At the outer end of a band saw's welded vise bed, a cross-piece has to hold the clamping cylinder in line with the slide that it pushes. From the cylinder's axis, the underside of the bed's top plate lies 37 mm above, the two side plates' inner faces stand 120 mm to either side, and those plates end 41 mm below; the cylinder brings a spigot of 44.95 mm diameter, 10 mm long, round its 28 mm rod, and a 12 mm flange with four M8 x 30 screws on an 82 mm circle, at 45° to the vertical. At 50 bar the 50 mm piston pulls the cylinder away from the bed with 1,963 x 5 = 9.8 kN; cutting fluid and chips reach the place, and 150 are needed a year.

Clamping tries to tear the cylinder off the bed, so this plate is welded in on three sides: to the top plate and to both side plates. That fixes its outline at 240 x 78 mm. It is laser-cut from S235, which welds well.

The finished thickness is 18 mm. The screws reach 30 − 12 = 18 mm past the flange, so the four M8 threads are used over their full depth, and each screw carries 9,800 / 4 = 2,450 N.

A 45 mm hole takes the spigot with 0.05 mm of play and so centres the cylinder, while the rod passes through freely.

Welding would pull a finished hole out of line. I therefore cut the blank from 20 mm plate, and machine the outer face, the hole and the threads only after the bed has been welded and stress-relieved.

CAD program (CadQuery, mm):

```python
"""Bed nose."""

import cadquery as cq

TABLE_Z = 700
BED_FRONT = -296
BED_REAR = -26
BED_TOP_T = 22
BED_SIDE_T = 15
BED_END_T = 18
BED_UNDER = TABLE_Z - BED_TOP_T
BED_W = BED_REAR - BED_FRONT
BED_INSIDE = BED_W - 2 * BED_SIDE_T
BED_NOSE_Z = 600
RAM_Z = 641
GLAND_SPIGOT = 45

plate = (
    cq.Workplane("XY", origin=(0, BED_NOSE_Z - RAM_Z, 0))
    .box(BED_INSIDE, BED_UNDER - BED_NOSE_Z, BED_END_T, centered=(True, False, False))
    .faces(">Z")
    .workplane(origin=(0, 0, 0))
    .hole(GLAND_SPIGOT)
    .faces(">Z")
    .workplane(origin=(0, 0, 0))
    .polarArray(82 / 2, 45, 360, 4)
    .hole(8)
)

result = plate
```
